Behind each rounded corner of a robot's plastic skirt, a flexible LED strip must stand facing a lens, and this part holds it there. The skirt's inside has a radius of 66.4 mm at the light's mid-height, turns through 90 degrees and leans about 1 degree; the strip is 10 mm high and 2.5 mm thick, has an adhesive back, runs 16 mm straight past each end of the curve, and should leave a gap of 2.5 mm to the skirt so that its light spreads, with its lead coming away downward. It weighs 5 g, the robot is used indoors, and 1,200 carriers are needed a year.

A curved channel with a back, a roof and two ends suits injection moulding, and 1,200 a year from one cavity justify the tool. ABS bonds to the skirt, and white throws stray light forward.

The back is a band about 2 mm thick, 5 mm behind the skirt, so a 2.5 mm strip stuck on it leaves the 2.5 mm gap. It is 16 mm high, 3 mm more than the strip above and below.

A 2 mm shelf closes the top and an end wall of about 3 mm each end. Their edges follow the skirt's inside, lean included, and are what gets bonded. The band runs 24 mm past the curve, so the end walls stand clear of the strip's ends.

The underside is open. The strip and its lead go in there, and so does the mould's core, which needs no slide; the walls have about 1 degree of draft that way.

The part in CadQuery (millimetres):

```python
"""Light carrier. A shelf and two end walls are bonded in the skirt's corner; the band that hangs between them holds the strip facing the lens."""

from math import hypot, radians, sqrt, tan
import cadquery as cq

WIDTH = 500
CORNER_R, SHELL_T = 73, 2.5
CORNER_Y = WIDTH / 2 - CORNER_R
SKIRT_ROWS = [(49, 20), (103, 5.3), (191, 3.55)]  # the skirt's outside: (height above the ground, inset from the side of the 500 mm body); from 103 up it leans outward about 1 degree, for draft
LIGHT_Z = 164
LIGHT_BAND_H = 16
LIGHT_BAND_RUN = 24
LIGHT_DEPTH = 5
LIGHT_WALL = 2


def wall_inside(rows, z):
    """The inside of the wall's top stretch, from the middle of the body."""
    (z0, a), (z1, b) = rows[-2:]
    outside = a + (b - a) * (z - z0) / (z1 - z0)
    return WIDTH / 2 - outside - SHELL_T * hypot(z1 - z0, b - a) / (z1 - z0)


MOULDED_WALL = 3
DRAFT = 1


def corner_band(plane, radius, thickness, run):
    """A strip round a corner's centre, with that outer radius and straight ends."""
    inner = radius - thickness
    return (
        plane.moveTo(-run, radius)
        .lineTo(0, radius)
        .threePointArc((radius * sqrt(0.5), radius * sqrt(0.5)), (radius, 0))
        .lineTo(radius, -run)
        .lineTo(inner, -run)
        .lineTo(inner, 0)
        .threePointArc((inner * sqrt(0.5), inner * sqrt(0.5)), (0, inner))
        .lineTo(-run, inner)
        .close()
        .val()
    )


def light_band(z, inset, thickness, run):
    """A band along the inside of the skirt's corner, at that height above the light's middle."""
    radius = wall_inside(SKIRT_ROWS, LIGHT_Z + z) - CORNER_Y - inset
    return corner_band(cq.Workplane("XY", origin=(0, 0, z)), radius, thickness, run)


LIGHT_SHELF_Z = LIGHT_BAND_H / 2 + LIGHT_WALL

low, high, draft = -LIGHT_BAND_H / 2, LIGHT_BAND_H / 2, LIGHT_BAND_H * tan(radians(DRAFT))
body = cq.Solid.makeLoft(
    [
        light_band(low, 0, LIGHT_DEPTH + LIGHT_WALL - draft, LIGHT_BAND_RUN - draft),
        light_band(LIGHT_SHELF_Z, 0, LIGHT_DEPTH + LIGHT_WALL + 1.5 * draft, LIGHT_BAND_RUN),
    ],
    True,
)
pocket = cq.Solid.makeLoft(
    [
        light_band(low - 1, -1, LIGHT_DEPTH + 1, LIGHT_BAND_RUN - MOULDED_WALL + draft),
        light_band(high, -1, LIGHT_DEPTH + 1, LIGHT_BAND_RUN - MOULDED_WALL),
    ],
    True,
)
carrier = cq.Workplane(obj=body).cut(cq.Workplane(obj=pocket))

result = carrier
```
